Background: a padlock's wire loop has to be anchored to a wooden door frame. This part does it, and a hinged strap closes over it. Datum: the point on the frame's face midway between the loop's legs.

- Legs: 6 mm wire, 24 mm apart parallel to the hinge pin, free to shift about 1 mm that way.
- Behind the legs: a strip 44 × 15 × 1.9 mm, its length parallel to the pin, with 9 mm rivet heads 2.4 mm high. Nothing may touch the frame before this part does.
- A riveting tool 8 mm across must reach round each leg from the front.
- The strap rests flat, 6.9 mm off the frame. It is 47 mm wide and ends 29 mm beyond the datum; on the other side it runs on to the hinge.
- 5 mm countersunk wood screws, 10 mm heads, all under the strap.
- 500 N straight out on the loop.

Outdoor use, 200,000 a year.

The strip and heads need 4.3 mm behind the sheet, so the plate is a hat section with a channel 5 mm deep. In 1.9 mm S355 that puts the roof at the required 6.9 mm. A progressive die pierces, coins and forms it, and it is zinc plated.

The walls slope at 50 degrees with 3 mm inside bends. This leaves 13.4 mm of flat roof, so the 15 mm strip bears at the start of the bends, close to the walls. The 8.5 mm leg holes pass the tool and let the loop shift 1.25 mm each way.

The plate is 60 mm along the strap and 44 mm across. Four screws sit 21.5 mm from the centre line, so their seats end at 26.5 mm, under the strap. With the load shared by both walls, bending is highest in the roof, across the leg holes: at most 250 N × 14 mm / 16.2 mm³ = 216 MPa. The countersinks open from 7.2 mm holes and keep a 0.5 mm land.

The part in CadQuery (millimetres):

```python
"""Staple plate."""

from math import radians, tan
import cadquery as cq

T = 1.9
BEND_R = 3
CORNER_R = 1
HOLE_D, SINK_ANGLE = 7.2, 90
SINK_D = 10
BASE_L, BASE_W = 60, 44
RISE, ROOF_W, WALL_ANGLE = 5, 18, 50
MITRE = T / 2 * tan(radians(WALL_ANGLE / 2))
TOP = ROOF_W / 2 - MITRE  # where the middle lines of roof and wall meet
FOOT = TOP + RISE / tan(radians(WALL_ANGLE))  # and those of wall and flange
SCREW_PITCH = (28, 43)
LEG_HOLE = 8.5
LEG_PITCH = 24


def bends_at(*heights):
    """Picks the bend edges at the given heights, leaving out the plate's ends."""
    return lambda e: abs(e.Center().y) < BASE_L / 2 - 1 and any(
        abs(e.Center().z - z) < 0.01 for z in heights
    )


upper = [(BASE_L / 2, T), (FOOT + MITRE, T), (TOP + MITRE, RISE + T)]
lower = [(TOP - MITRE, RISE), (FOOT - MITRE, 0), (BASE_L / 2, 0)]
outline = (
    upper
    + [(-y, z) for y, z in reversed(upper)]
    + [(-y, z) for y, z in reversed(lower)]
    + lower
)

plate = cq.Workplane("YZ").polyline(outline).close().extrude(BASE_W / 2, both=True)

# outsides of the bends, then the insides
plate = plate.edges("|X").filter(bends_at(0, RISE + T)).fillet(BEND_R + T)
plate = plate.edges("|X").filter(bends_at(T, RISE)).fillet(BEND_R)

plate = plate.edges("|Z").fillet(CORNER_R)

# screw holes in the flanges
plate = (
    plate.copyWorkplane(cq.Workplane("XY", origin=(0, 0, T)))
    .rarray(*SCREW_PITCH, 2, 2)
    .cskHole(HOLE_D, SINK_D, SINK_ANGLE)
)

# leg holes in the roof
plate = (
    plate.copyWorkplane(cq.Workplane("XY", origin=(0, 0, RISE + T)))
    .rarray(LEG_PITCH, 1, 2, 1)
    .hole(LEG_HOLE)
)

result = plate
```
